At the top of a welded machine cabinet, this member ties the front frame to the rear frame along one side. It meets two steel cross rails, each 50 mm wide and 25 mm high, whose ends are cut at 45 degrees; the outer corners of the joints are 1120 mm apart. Someone servicing the machine may lean on the middle with 300 N. The finished frame stands indoors, but it goes through a hot oven after welding. We need 60 a year.

The cross rails set the outside, 50 x 25 mm, so I take the same rectangular steel tube and saw it to 1120 mm with a mitre at each end. The faces then run round the corner without a step or an open tube end.

That leaves the wall. With 2.5 mm the section modulus is about 2700 mm³. A 300 N lean in the middle of the 1020 mm inner length gives 76,500 N mm, so 28 MPa, and the rail sags 0.9 mm. Mild steel is ample and welds to the rest of the frame.

Welded shut, the tube would trap air that expands in the oven. One 4 mm hole in the lower wall, at mid-length, lets it out and faces away from view. Even with the stress tripled at its edge, it stays far below yield.

CAD program (build123d, mm):

```python
"""Top side rail."""

from build123d import *

DEPTH = 1120
TUBE, POST_W, TUBE_WALL, TUBE_R = 50, 25, 2.5, 3
VENT_D = 4
ADD, CUT = Mode.ADD, Mode.SUBTRACT
MIDDLE = ((0, 0),)
ORIGIN = (0, 0, 0, 0)


def mid(box):
    return (box[0] + box[1]) / 2, (box[2] + box[3]) / 2


def size(box):
    return box[1] - box[0], box[3] - box[2]


def centred(w, h, at=(0, 0)):
    return at[0] - w / 2, at[0] + w / 2, at[1] - h / 2, at[1] + h / 2


def rect(box, r=0, mode=ADD):
    with Locations(mid(box)):
        RectangleRounded(*size(box), r, mode=mode) if r else Rectangle(*size(box), mode=mode)


def outline(points, mode=ADD):
    turn = sum(a[0] * b[1] - b[0] * a[1] for a, b in zip(points, [*points[1:], points[0]]))
    Polygon(*(points if turn > 0 else points[::-1]), align=None, mode=mode)


def stretch(sketch, start, end, mode=ADD, axis="Z", about=ORIGIN):
    """Extrudes a sketch from start to end along an axis; it is drawn in x, y for Z, in y, z for X and in x, z for Y."""
    plane = {"Z": Plane.XY.offset(start), "X": Plane.YZ.offset(start), "Y": Plane.XZ.offset(-end)}[axis]
    u, v = mid(about)
    extrude(sketch.moved(plane.location * Pos(-u, -v)), end - start, dir=plane.z_dir, mode=mode)


def block(boxes, start, end, r=0, mode=ADD, axis="Z", about=ORIGIN):
    with BuildSketch() as plan:
        for box in boxes if isinstance(boxes, list) else [boxes]:
            rect(box, r)
    stretch(plan.sketch, start, end, mode, axis, about)


def pocket(boxes, start, end, r=0, axis="Z", about=ORIGIN):
    block(boxes, start, end, r, CUT, axis, about)


def boss(d, start, end, at=MIDDLE, axis="Z", about=ORIGIN, mode=ADD):
    with BuildSketch() as plan, Locations(*at):
        Circle(d / 2)
    stretch(plan.sketch, start, end, mode, axis, about)


def drill(d, start, end, at=MIDDLE, axis="Z", about=ORIGIN):
    boss(d, start, end, at, axis, about, CUT)


def prism(points, start, end, mode=ADD, axis="Z"):
    with BuildSketch() as plan:
        outline(points)
    stretch(plan.sketch, start, end, mode, axis)


def box_tube(w, h, length, wall=TUBE_WALL, mitres=(0, 0), r=TUBE_R):
    """A length of tube along x about its middle; a mitred end is long on the -y side."""
    half = length / 2
    block(centred(w, h), -half, half, r, axis="X")
    pocket(centred(w - 2 * wall, h - 2 * wall), -half, half, max(r - wall, 0), axis="X")
    for way, mitred in zip((-1, 1), mitres):
        if mitred:
            prism([(way * half, -w / 2), (way * half, w / 2), (way * (half - w), w / 2)], -h, h, CUT)


def vent(wall_z):
    """Lets the air out of a tube that is welded shut."""
    drill(VENT_D, *sorted((0, wall_z)))


h = POST_W
length = DEPTH
mitred = True

with BuildPart() as part:
    box_tube(TUBE, h, length, mitres=(mitred, mitred))
    vent(-h)

result = part.part
```
